- One sheet of a servo motor's wound core: it carries the flux and passes torque and heat to the housing.
- Rotor: eight magnet poles, 46.5 across its banding, with 0.5 of air all round; 3000 rpm continuous.
- Coils: twelve, one to a tooth, each 100 turns of 0.6 wire over a 0.2 liner. The winding needle needs a lane 2.4 wide down the middle of every slot.
- Housing: aluminium, bored 90 JS6, slipped over the finished core at 160 °C. It warms by some 78 °C in service and must still grip against 14.3 N m.
- The sheets must hold together as a core before winding, and the core must be clocked in the winder.
- 680,000 a year.

At 680,000 a year this is a progressive-die part. Eight poles at 3000 rpm give 200 Hz, for which 0.5 thick M400-50A is a sound grade.

The bore is 47.5, the rotor plus its air. The twelve teeth are 6.6 wide with parallel sides. The yoke is 3.7 at its thinnest, behind the slots. With three teeth to two poles it carries up to 1/√3 of a tooth's flux, or 3.8 of width, so it works at about the teeth's flux density. The slot mouth is 3.4, so the needle's 2.4 lane clears each shoe by 0.5.

The outside is 90.15 ±0.05. The least interference is 0.09; warming takes 11e-6 × 90 × 78 = 0.077 of it, so even the loosest core stays gripped.

Six half-sheared pegs, 1.5 across and 0.2 high, lock each sheet into the next as it leaves the die. They sit behind teeth, clear of the thin yoke. Four R1 grooves in the rim clock the core.

The model, in build123d:

```python
"""Stator lamination."""

from math import cos, radians, sin, tan
from build123d import *

SHRINK = 0.15
STATOR_D = 90
SHEET_T = 0.5
TEETH, STATOR_BORE, TOOTH_W, SHOE_AT, YOKE_AT, SLOT_MOUTH = 12, 47.5, 6.6, 25.3, 40, 3.4
TOOTH_ANGLE, JIG_GROOVE_R = 180 / TEETH, 1
LOCK_D = 1.5
LOCK_H = 0.2
STATOR_LOCK_PCD = 82
TIGHT = 0.01
UP = (Align.CENTER, Align.CENTER, Align.MIN)


def polar(r, angle):
    return r * cos(radians(angle)), r * sin(radians(angle))


def circle_of(pcd, count, first):
    return [polar(pcd / 2, first + 360 * k / count) for k in range(count)]


def turned(point, angle):
    return tuple(Vector(point).rotate(Axis.Z, angle))[:2]


STATOR_LOCKS = circle_of(STATOR_LOCK_PCD, 6, 0)


def interlocks(points, z, more=0.0):
    """The pegs that stand on a sheet's upper face, or the pits under them."""
    with BuildPart() as pegs:
        with Locations(*[(x, y, z) for x, y in points]):
            Cylinder((LOCK_D + more) / 2, LOCK_H, align=UP)
    return pegs.part


def both_sides(side, apex):
    """The corners of a slot from those on the side of the tooth on X; its floor comes to a point where the flats at apex meet."""
    other = [turned((x, -y), 2 * TOOTH_ANGLE) for x, y in side[::-1]]
    return [*side, (apex, apex * tan(radians(TOOTH_ANGLE))), *other]


def wedge(x, lane):
    """Half the width that one tooth may fill at x, if a lane stays free in the middle of each slot."""
    return x * tan(radians(TOOTH_ANGLE)) - lane / 2 / cos(radians(TOOTH_ANGLE))


def slot_corners():
    """One slot, between the tooth on X and the next."""
    return both_sides([*[(x, wedge(x, SLOT_MOUTH)) for x in (STATOR_BORE / 2 - 1.5, SHOE_AT)], (SHOE_AT, TOOTH_W / 2), (YOKE_AT, TOOTH_W / 2)], YOKE_AT)


def stator_outline():
    with BuildSketch() as outline:
        Circle((STATOR_D + SHRINK) / 2)
        with PolarLocations(STATOR_D / 2, 4):  # grooves that clock the pack in the winder and the press
            Circle(JIG_GROOVE_R, mode=Mode.SUBTRACT)
    return outline.sketch


def slotted(outline, bore):
    with BuildSketch() as face:
        add(outline)
        Circle(bore / 2, mode=Mode.SUBTRACT)
        with PolarLocations(0, TEETH):
            Polygon(*slot_corners(), align=None, mode=Mode.SUBTRACT)
    return face.sketch


with BuildPart() as sheet:
    extrude(slotted(stator_outline(), STATOR_BORE), SHEET_T)
    add(interlocks(STATOR_LOCKS, SHEET_T, TIGHT))
    add(interlocks(STATOR_LOCKS, 0), mode=Mode.SUBTRACT)

result = sheet.part
```
